Four times a year we need a spacer for the top of a hanging ball screw. It sits on the screw's 12 mm threaded journal, between the inner ring of the upper bearing and a shaft nut, and the screw's whole weight and thrust, up to 2 kN, pass through it. From the bearing's upper face as datum: the inner ring is 18.4 mm across; a fixed cap, 4 mm thick with a 20 mm bore, surrounds the spacer; above the cap the spacer carries a V-ring for shafts of 17.5 to 19 mm, which stands 4.5 mm high when fitted. The nut's face is 17 mm across. Rain can reach it.

The collar does two jobs: it passes the nut's clamping force to the bearing and gives a V-ring a clean seat. It is turned and bored in one chucking, so bore, outside and one end run true to each other, then faced to length. Stainless 303 cuts well and doesn't rust under the seal.

The outside is 18 mm, within the V-ring's range. It stays within the 18.4 mm inner ring, so it can't touch the outer one, and leaves 1 mm to the cap's bore.

Cap and V-ring take 4 + 4.5 = 8.5 mm. A length of 9 mm keeps the nut off the seal.

The bore is 12.1 mm, to slide over the thread. A 0.5 mm chamfer at the top lets the V-ring slip on. It leaves 112 mm² under the nut, so 2 kN makes 18 MPa.

The part in build123d (millimetres):

```python
"""Seal collar."""

from build123d import *

COLLAR = (12.1, 18, 9)


def half_section(points):
    """The sketch that a turned piece is revolved from: (radius, z)."""
    with BuildSketch(Plane.XZ) as section:
        Polygon(*points, align=None)
    return section.sketch


COLLAR_OUTSIDE = [(COLLAR[1] / 2 - 0.5, COLLAR[2]), (COLLAR[1] / 2, COLLAR[2] - 0.5), (COLLAR[1] / 2, 0)]

with BuildPart() as collar:
    revolve(half_section([(COLLAR[0] / 2, COLLAR[2]), *COLLAR_OUTSIDE, (COLLAR[0] / 2, 0)]), Axis.Z)

result = collar.part
```
